- Carries the complete shaking drive of a tissue grinder, 15 kg with this part, on four spring mounts.
- Datum: the slider's axis on the top face; x to the right, y to the rear, in mm.
- Spring mounts below, M6: x −53 and 147, y −76 and 90.
- Four pillars, M8: (±38, ±55). Bearing block, M8: (±15, 42) and (±15, 79). All are screwed from below, and the guide on the pillars must stay over the crank.
- Motor feet, M6: x 62.5 and 162.5, y −27 and 53. The motor slides 3 mm each way in x to tension its belt.
- Two rubber stop bushes, 24 mm body, 10 mm long: (40, ±82).
- The connecting rod pulls and pushes the block with up to 1,400 N at y = 0, up to 2,100 times a minute. 11 kg mm of the moving mass stays unbalanced.
- An electrics bracket begins at x = −72; the drive floats 3 mm.
- 300 a year, for 800 hours of running.

Everything that must stay in line is screwed to this plate, and its weight also calms the drive. I use 10 mm S235, 242 × 208 mm, laser-cut, drilled and zinc plated.

- **Weight.** The plate is 3.8 of the drive's 15 kg. The unbalance shakes the drive by 11 / 15 = 0.73 mm. At half the thickness that would be 11 / 13.1 = 0.84 mm.
- **Strength.** The rod acts 60 mm ahead of the middle of the block's screws, so 1,400 N makes about 85 N m. The weakest line, through motor slots and pillar holes, has 198 mm of steel: 85,000 / (198 × 10² / 6) = 26 MPa on average.
- **Close holes, 8.4 mm.** Each M8 screw can shift by only 0.2 mm, which keeps guide and crank in line.
- **Motor slots, 7.5 mm wide.** They run in x and give the 3 mm each way.
- **Left edge at x = −66.** It stays 3 mm off the bracket when the drive has floated fully across.

CAD program (FreeCAD, mm):

```python
"""Bed. z = 0 is its top face; y = 0 lies 10 mm in front of the slider's axis, so every y here is 10 more than from that axis."""

import FreeCAD as App
import Part
from FreeCAD import Vector

AXIS_Y = 10  # the slider's axis
BED_T = 10
ISOLATORS = [(x, y) for x in (-53, 147) for y in (-66, 100)]  # evenly round the drive's centre of mass
STOPS = [(40, -72), (40, 92)]
STOP_BUSH = (18, 24, 30)
PILLARS = [(x, AXIS_Y + y) for x in (-38, 38) for y in (-55, 55)]
M8_CLEAR = 8.4
MOTOR_AT = 93
BLOCK_SCREWS = [(x, AXIS_Y + s) for x in (-15, 15) for s in (42, 79)]
MOTOR_X = 112.5
FEET_AT = -80
NUT_BAR_HOLES = [(0, -40), (0, 40)]
MOTOR_FEET = [(x, FEET_AT + z) for x in (-50, 50) for _, z in NUT_BAR_HOLES]  # IEC 63 B3
MOTOR_BOLTS = [(MOTOR_X + x, AXIS_Y + MOTOR_AT + z) for x, z in MOTOR_FEET]


def slot(x, y, length, width):
    """A slot along x through the bed, length between its end centres."""
    a, r = length / 2, width / 2
    wire = Part.Wire([
        Part.LineSegment(Vector(x - a, y - r, 0), Vector(x + a, y - r, 0)).toShape(),
        Part.Arc(Vector(x + a, y - r, 0), Vector(x + a + r, y, 0), Vector(x + a, y + r, 0)).toShape(),
        Part.LineSegment(Vector(x + a, y + r, 0), Vector(x - a, y + r, 0)).toShape(),
        Part.Arc(Vector(x - a, y + r, 0), Vector(x - a - r, y, 0), Vector(x - a, y - r, 0)).toShape(),
    ])
    wire.translate(Vector(0, 0, -BED_T - 1))
    return Part.Face(wire).extrude(Vector(0, 0, BED_T + 2))


def holes(part, places, d, depth=400):
    """Cuts holes into the part, to both sides of the XY plane."""
    return part.cut([Part.makeCylinder(d / 2, 2 * depth, Vector(x, y, -depth)) for x, y in places])


p = Part.makeBox(242, 208, BED_T, Vector(-66, -94, -BED_T))
corners = [e for e in p.Edges if e.BoundBox.ZLength > BED_T / 2]
p = p.makeFillet(8, corners)
p = p.cut([slot(x, y, 6, 7.5) for x, y in MOTOR_BOLTS])
p = holes(p, PILLARS + BLOCK_SCREWS, M8_CLEAR)
p = holes(p, STOPS, STOP_BUSH[1])
p = holes(p, ISOLATORS, 2 * 3.3)
# 90 degree countersinks, open at the top
p = p.cut([Part.makeCone(0, 6.75, 6.75, Vector(x, y, -6.75)) for x, y in ISOLATORS])

result = p
Part.show(result)
```
